In a motor's spring-applied holding brake, this part houses the coil and springs and pulls a steel armature back across a gap of 0.2 to 0.4 mm. The armature is a ring of 74 to 148 mm with six notches 10.4 mm wide, evenly spaced on a 136 mm circle. The coil is 96.4 mm inside, 124.6 mm outside and 21.8 mm long, with two thin leads that leave at the top. Twelve springs, 8 mm across, give 156 N each at 19.2 mm. The bracket behind has a 75.9 mm pilot, 11 mm long, three M5 threads evenly spaced on the 136 mm circle, one of them 67.5 degrees clockwise from the top as seen from the front, and a 149.6 mm bore around. Three 10 mm spacers, held by M5 screws on the same circle, carry a fixed plate in front. The yearly number is 3,000.

Flux has to pass easily and leave little behind, so the body is soft S235, turned from tube to 148 × 76 × 30 mm, with the other features milled from the pole face.

The coil groove runs from 48 to 62.5 mm radius and is 22.5 mm deep, leaving a 7.5 mm floor to carry flux between the poles. Inside the 0.5 mm chamfer of its bore, the inner pole has π(48² - 38.5²) = 2,580 mm² of face.

The springs sit in the outer pole, in pockets 8.5 mm wide and 19 mm deep, so with a new gap of 0.2 mm they work at 19.2 mm. They lie 15 degrees beside the notches and so press on solid armature. The price is a web of only 1.25 mm between pocket and groove.

Three mounting screws are sunk 2.5 mm; the rest of their heads stands in armature notches. Three M5 threads between them take the spacers. A slot 4 mm wide and 10 mm deep leads the wires out.

The part in CadQuery (millimetres):

```python
"""Brake body. The magnet's pot; its pole faces look along +Z, to the front, and +Y is the top."""

import math
import cadquery as cq

LEAD_IN = 0.5
REAR_HUB_D = 76
BRAKE_D = 148
BRAKE_BODY_T = 30
BRAKE_PCD = 136
BRAKE_CLOCK = 22.5
BRAKE_COIL_R, BRAKE_COIL_DEPTH, LEAD_SLOT = (48, 62.5), 22.5, (4, 10)
BRAKE_SCREW_SUNK = (9, 2.5)
PLATE_THREAD = 8
SPRINGS = 12
SPRING_POCKET = (8.5, 19)
PITCH = {3: 0.5, 4: 0.7, 5: 0.8, 8: 1.25, 10: 1.5}


def circle_of(diameter, count, start=0):
    angles = [math.radians(start + 360 * k / count) for k in range(count)]
    return [(diameter / 2 * math.cos(a), diameter / 2 * math.sin(a)) for a in angles]


BRAKE_SCREWS, SPACERS = circle_of(BRAKE_PCD, 3, BRAKE_CLOCK), circle_of(BRAKE_PCD, 3, BRAKE_CLOCK + 60)
SPRING_SEATS = circle_of(BRAKE_PCD, SPRINGS, BRAKE_CLOCK + 15)


def drill_depth(d, thread):
    return thread + 1.6 * PITCH[d]


def blind_thread(d, thread):
    """What drill and tap take out below z = 0: the thread at its major diameter, the core hole and its point."""
    core, depth = (d - PITCH[d]) / 2, drill_depth(d, thread)
    return (
        cq.Workplane("XZ")
        .polyline([(0, 0), (d / 2, 0), (d / 2, -thread), (core, -thread), (core, -depth), (0, -depth - core / math.tan(math.radians(70)))])
        .close()
        .revolve(360, (0, 0), (0, 1))
    )


front = cq.Workplane("XY", origin=(0, 0, BRAKE_BODY_T))

coil_groove = front.circle(BRAKE_COIL_R[1]).circle(BRAKE_COIL_R[0]).extrude(-BRAKE_COIL_DEPTH)
spring_pockets = front.pushPoints(SPRING_SEATS).circle(SPRING_POCKET[0] / 2).extrude(-SPRING_POCKET[1])

body = (
    cq.Workplane("XY")
    .circle(BRAKE_D / 2)
    .circle(REAR_HUB_D / 2)
    .extrude(BRAKE_BODY_T)
    .faces("<Z or >Z")
    .edges()
    .chamfer(LEAD_IN)
    .cut(coil_groove)
    .cut(spring_pockets)
    .copyWorkplane(front)
    .pushPoints(BRAKE_SCREWS)
    .cboreHole(5.5, *BRAKE_SCREW_SUNK)
)

spacer_thread = blind_thread(5, PLATE_THREAD)
for x, y in SPACERS:
    body = body.cut(spacer_thread.translate((x, y, BRAKE_BODY_T)))

lead_slot = cq.Workplane("XY").box(LEAD_SLOT[0], 20, 2 * LEAD_SLOT[1]).translate((0, BRAKE_PCD / 2, BRAKE_BODY_T))

result = body.cut(lead_slot)
```
